- Joins a bought swivel castor to the welded stand of a charcoal oven; four per oven, 4,000 a year.
- Datum: the pad's centre, with X pointing outward from the stand's middle.
- Underneath: a castor plate 66 × 50 mm, the long way along X, with four M5 holes at 52 × 35 mm. Screws come from below, and lock nuts 9.2 mm across corners sit on top.
- On top, all welded:
  - a ring of 8 mm rod, crossing at X = 0 along Y;
  - a flat bar 20 mm wide, coming from the inner side and ending at X = -4.3;
  - an upright post of 12 mm diameter at X = 24.
- Load: up to 230 N, if the loaded oven stands on two wheels.
- Outdoors, in rain, and in plain view.

Everything on top is welded and everything below is screwed, so the pad is a flat plate that serves both. I use 304 stainless, which welds to the stainless stand and needs no paint.

The outline repeats the castor plate, 66 × 50 mm, so the castor is backed over its whole face and nothing sticks out. The post ends 3 mm inside the outer edge, which leaves room for its weld. The corners are rounded to 5 mm.

Four 5.5 mm holes clear the M5 screws and leave at least 4.2 mm of metal to the edge. The sheet is 3 mm thick. Laser cutting gives outline and holes in one go, with no press tool. The pads are tumbled to take off the burr, then polished with the stand.

The model, in CadQuery:

```python
"""Pad."""

import cadquery as cq

PLATE_L = 66
PLATE_W = 50
PLATE_R = 5
HOLES_L = 52
HOLES_W = 35
M5_CLEAR = 5.5
PAD_T = 3.04

pad = (
    cq.Workplane("XY")
    .box(PLATE_L, PLATE_W, PAD_T, centered=(True, True, False))
    .edges("|Z")
    .fillet(PLATE_R)
    .faces(">Z")
    .workplane(origin=(0, 0, PAD_T))
    .rarray(HOLES_L, HOLES_W, 2, 2)
    .hole(M5_CLEAR)
)

result = pad
```
